A hollow aluminium rod forms the lower end of a wearable leg lever. Its sawn lower end needs closing.

- Rod: 11 × 14 mm outside with 3 mm corners.
- Bore: 8.6 × 9.4 mm with 1.9 mm corners, its centre 0.9 mm forward of the rod's.
- Screw tips may stand in the bore from 9 mm above the end.
- The rod is the breathing path of a telescope with a 150 mm stroke, so air must pass in and out at every step.
- The end knocks against floors and shelves when the unit is put down, and brushes against clothing.
- It meets rain, dust and sweat.
- It stays on for the product's life.
- 6,000 are needed a year.

Knocks and clothing ask for something soft and rounded, so the cap is moulded in TPU and bonded into the bore.

The head is 4 mm high and stands 0.2 mm beyond the rod all round, which covers the sawn edge. Its lower edge is rounded to 1.5 mm. The plug follows the off-centre bore with 0.1 mm clearance on each side for adhesive. It reaches 4.5 mm up, well short of the screws. The head lines up with the rod only one way round.

The plug is hollow, with walls about 1.4 mm thick, and the hollow runs on into the head to leave a 2 mm floor. That thins the section for moulding. A 1.6 mm hole through the floor lets the telescope breathe; a closed cap would turn it into an air spring.

CAD program (CadQuery, mm):

```python
"""End cap. The origin is on the rod's centre line, 331 above its sawn end; z points up and -y forward."""

import cadquery as cq

ROD_DROP = 331
ROD = (11, 14, 3)
ROD_BORE = (8.6, 9.4, 1.9)
ROD_BORE_SHIFT = 0.9
SEAT_PLAY = 0.2
END_CAP_HEIGHT, END_CAP_PLUG, END_CAP_VENT = 4, 4.5, 1.6


def rounded(size, grow=0.0):
    """A rounded rectangle (width, depth, corner), grown all round."""
    return (
        cq.Sketch()
        .rect(size[0] + 2 * grow, size[1] + 2 * grow)
        .vertices()
        .fillet(size[2] + grow)
        .reset()
    )


foot = cq.Workplane("XY", origin=(0, 0, -ROD_DROP))
bore = cq.Workplane("XY", origin=(0, -ROD_BORE_SHIFT, -ROD_DROP))

cap = (
    foot.placeSketch(rounded(ROD, 0.2))
    .extrude(-END_CAP_HEIGHT, taper=2)
    .faces("<Z")
    .edges()
    .fillet(1.5)
)
plug = bore.placeSketch(rounded(ROD_BORE, -SEAT_PLAY / 2)).extrude(END_CAP_PLUG, taper=1)
pocket = (
    bore.workplane(offset=END_CAP_PLUG)
    .placeSketch(rounded(ROD_BORE, -1.5))
    .extrude(-END_CAP_PLUG - END_CAP_HEIGHT + 2, taper=1.5)
)
# the telescope breathes through the piston, the rod and this hole
vent = foot.circle(END_CAP_VENT / 2).extrude(-END_CAP_HEIGHT)

result = cap.union(plug).cut(pocket).cut(vent)
```
